Four rods on a 56.5 mm square hold an air cylinder together by pulling its two end caps onto the barrel, whose outside is 5.0 mm from each rod's axis. Measured from the lower cap's inner face, an M8 thread runs down into that cap, where the tip of a mounting screw lies 16 mm deep; the upper cap's 10 mm hole begins 190 mm up, and an M8 sleeve nut with 11.5 mm of thread bears on that cap at 199 mm and is tightened to 10 N m. With 1,200 rods needed a year, each must keep the joints closed while air at 8 bar pulls it with 560 N at every stroke, in a dry workshop.

Each rod must stay tight under a pull that comes and goes. Tightening to 10 N m gives about 10 / (0.2 × 0.008) = 6,250 N, eleven times the air's 560 N, so the caps stay seated. The M8 thread is the weakest section and carries 6,250 / 36.6 = 171 MPa, which C45 bears well.

The rod is bright bar with both ends turned and threaded alike, so it fits either way up, and it is zinc plated against rust. The body keeps the bar's 9.525 mm and clears the barrel by 0.26 mm; a 10 mm bar would leave only 0.03 mm.

At 221 mm long, the rod enters the lower cap by 12 mm and the nut by 10 mm. Each end has 14 mm of thread. If a rod is screwed in to the end of it, 2 mm still separates it from the mounting screw, and the nut still holds 8 mm.

The part in build123d (millimetres):

```python
"""Tie rod. Its lower end is z = 0, 12 mm below the lower cap's inner face."""

from build123d import *

UP = (Align.CENTER, Align.CENTER, Align.MIN)
M8 = 8
CAP_H = 28
BARREL_L = 190
TIE_D = 9.525
TIE_END_L = 16
TIE_CAP_ENTRY = 12
TIE_NUT_ENTRY = 10
TIE_NUT_L = 19
TIE_L = TIE_CAP_ENTRY + BARREL_L + CAP_H - TIE_NUT_L + TIE_NUT_ENTRY


def section(*points):
    """Half section (radius, z) of a round piece."""
    with BuildSketch(Plane.XZ) as half:
        Polygon(*points, align=None)
    return half.sketch


def ring(inner, outer, z, height):
    """Half section of a plain ring or groove between two diameters."""
    return section((inner / 2, z), (outer / 2, z), (outer / 2, z + height), (inner / 2, z + height))


with BuildPart() as rod:
    Cylinder(M8 / 2, TIE_L, align=UP)
    chamfer(rod.edges().filter_by(GeomType.CIRCLE), 0.8)
    revolve(ring(0, TIE_D, TIE_END_L, TIE_L - 2 * TIE_END_L))

result = rod.part
```
